Design the long side of the rim on which a transformer's cover is bolted and sealed. Each tank has two, 600 a year.

Measure from the tank's middle lengthwise, and outward from the edge of the tank's mouth. The cover is 1,150 long and ends 60 outward. Its M12 bolts stand 32 outward, 15 of them at a pitch of 78. The rubber seal lies from 0 to 46, and a 6 mm square bar that limits its squeeze lies at the outer edge. The tank's 4 mm neck meets the underside from 1 to 5. The rim's short sides, 60 wide and 15 thick, butt against the inner edge at both ends.

Two lashing hooks, 20 thick, sit at ±350 under the rim and against its edge. At 1 g sideways, up to 3,750 kg pulls on two hooks with 18 kN each. Tank pressure lifts the cover with 21.6 kN on 44 bolts. The rim stands outdoors.

This is a drilled flat bar of S235, 60 × 15 and 1,150 long, sawn from stock. It is painted with the tank after welding, since bare S235 would rust outdoors. It matches the short sides' section, so the four bars make one level frame for the seal. It runs the cover's full length, and the short bars fit between the two long ones.

Fifteen 14 mm holes at a pitch of 78 take the M12 bolts. They lie 32 mm from the inner edge, not in the middle. This leaves 25 mm of unbroken sealing face between the mouth and each hole, and 15 mm from the hole to the squeeze-limiting bar.

Pressure asks little of the joint: 21.6 kN / 44 is about 490 N on each bolt.

Outside the neck, 55 mm of underside stays free. There the nuts can be reached, and the hooks can be welded both to this face and to the bar's 15 mm edge.

The model, in build123d:

```python
"""Long rim bar, its underside on z = 0. y points outward from the middle of its width, which lies 30 mm outward from the mouth's edge."""

from build123d import *

CLEAR = {5: 5.5, 8: 9, 10: 11, 12: 14, 16: 18, 20: 22}
TANK_X, TANK_Y = 520, 305  # half sizes, outside
RIM_W = 60
RIM_T = 15
RIM_INSET = 5
MOUTH_X, MOUTH_Y = TANK_X - RIM_INSET, TANK_Y - RIM_INSET
COVER_X = MOUTH_X + RIM_W
BOLT_PITCH_X, BOLT_PITCH_Y = 78, 83
BOLT_XS = [k * BOLT_PITCH_X for k in range(-7, 8)]
BOLT_YS = [k * BOLT_PITCH_Y for k in range(-3, 4)]
BOLT_Y = BOLT_YS[-1] + BOLT_PITCH_Y
length = 2 * COVER_X
width = RIM_W
thickness = RIM_T
holes = [(x, BOLT_Y - MOUTH_Y - RIM_W / 2, CLEAR[12]) for x in BOLT_XS]
corner = 0

with BuildPart() as p:
    with BuildSketch():
        if corner:
            RectangleRounded(length, width, corner)
        else:
            Rectangle(length, width)
        for x, y, d in holes:
            with Locations((x, y)):
                Circle(d / 2, mode=Mode.SUBTRACT)
    extrude(amount=thickness)

result = p.part
```
